- Job: back up a calibration bar's stem while a robot presses its tool changer onto it. The bar itself rests in two cradles.
- Datum: the stand column's centre line; heights from the floor.
- Column: front face 25 mm forward of the centre, 100 mm wide, top at 960 mm, with M6 threads at ±25 mm, 880 and 930 mm high.
- Stem: 30 mm wide and 20 mm deep, upright, its centre 93 mm forward. It carries a 76 mm round collar whose underside is at 985 mm.
- Bar: 40 mm round, loose in half-round cradles, its axis 125 mm forward and 775 mm high. The stem is fixed to it.
- The bar must lift straight up and then leave forward, and must not hang on this part at rest.
- Load: 200 N downward on the collar.
- Indoors, 10 to 40 °C.
- Number: 40 a year.

A fork round the stem stops it from tipping back under the push, catches the collar if it sinks, and lets the stem out forward. Fork, back plate and rib meet at right angles, and at 40 a year printing them as one piece in PA12 saves joints and tools.

The fork's top is at 984 mm, 1 mm below the collar, so the bar's weight stays in its cradles. Its slot is 34 mm wide and ends 2 mm behind the stem, which also leaves 2 mm on each side for a rough approach.

The stem stands 32 mm behind the bar's axis, so the bar rolls back in its cradles, at the latest when it is pressed, until the stem meets the slot's end. That is 2 mm at 209 mm above the axis, or 0.55°. The collar's rear edge, 70 mm behind the axis, then sinks 0.7 mm and stays 0.3 mm clear of the fork. The slot's end takes 200 N × 32 mm / 209 mm = 31 N, and the cradles carry the 200 N. The fork takes a share of that only once bar and cradles give the last 0.3 mm.

The fork is 12 mm thick. Even if it had to take the whole push, where it leaves the back plate 200 N × 54 mm over 2,016 mm³ gives 5 MPa, even without the 12 mm rib below it. PA12 stands several times that.

The back plate is 14 mm thick and 84 mm wide, with four 6.6 mm holes for M6 screws. Washers spread the heads' pressure on the plastic.

The model, in build123d:

```python
"""Kit dock. Its fork reaches under the stem's collar."""

from build123d import *

def grid(us, vs):
    return [(u, v) for u in us for v in vs]


CLEAR = {3: 3.4, 4: 4.5, 5: 5.5, 6: 6.6, 8: 9, 10: 11, 12: 13.5, 16: 17.5}  # ISO 273 medium
STEM_AT = 32
STEM_TOP = 210
DOCK_HOLES = grid((-25, 25), (880, 930))
KIT_BAR = (-125, 775)
WAY = {"+X": Vector(1, 0, 0), "+Y": Vector(0, 1, 0), "+Z": Vector(0, 0, 1), "-X": Vector(-1, 0, 0), "-Y": Vector(0, -1, 0), "-Z": Vector(0, 0, -1)}
CUT = Mode.SUBTRACT


def across(axis, at):
    """The sketch plane across an axis; its coordinates are the other two, in the order x, y, z."""
    return {"X": Plane.YZ.offset(at), "Y": Plane.XZ.offset(-at), "Z": Plane.XY.offset(at)}[axis[-1]]


def disc(d, spots=((0, 0),)):
    with BuildSketch() as sketch:
        with Locations(*spots):
            Circle(d / 2)
    return sketch.sketch


def poly(points, r=0, c=0):
    area = sum(a[0] * b[1] - b[0] * a[1] for a, b in zip(points, [*points[1:], points[0]]))
    with BuildSketch() as sketch:
        Polygon(*(points if area > 0 else points[::-1]), align=None)
        if c:
            chamfer(sketch.vertices(), c)
        if r:
            fillet(sketch.vertices(), r)
    return sketch.sketch


def rect(u0, u1, v0, v1, r=0, c=0):
    return poly([(u0, v0), (u1, v0), (u1, v1), (u0, v1)], r, c)


def pad(axis, start, end, outline, mode=Mode.ADD):
    extrude(across(axis, min(start, end)) * outline, abs(end - start), dir=WAY["+" + axis], mode=mode)


y, top = KIT_BAR[0] + STEM_AT, KIT_BAR[1] + STEM_TOP - 1
with BuildPart() as part:
    pad("Y", -39, -25, rect(-42, 42, 858, top, r=5))
    pad("Z", top - 12, top, rect(-42, 42, y - 36, -25, r=6))
    pad("Z", top - 12, top, rect(-17, 17, y - 50, y + 12, r=3), CUT)
    pad("X", -6, 6, poly([(-39, top - 50), (y + 22, top - 12), (-39, top - 12)]))
    pad("Y", -39, -25, disc(CLEAR[6], DOCK_HOLES), CUT)

result = part.part
```
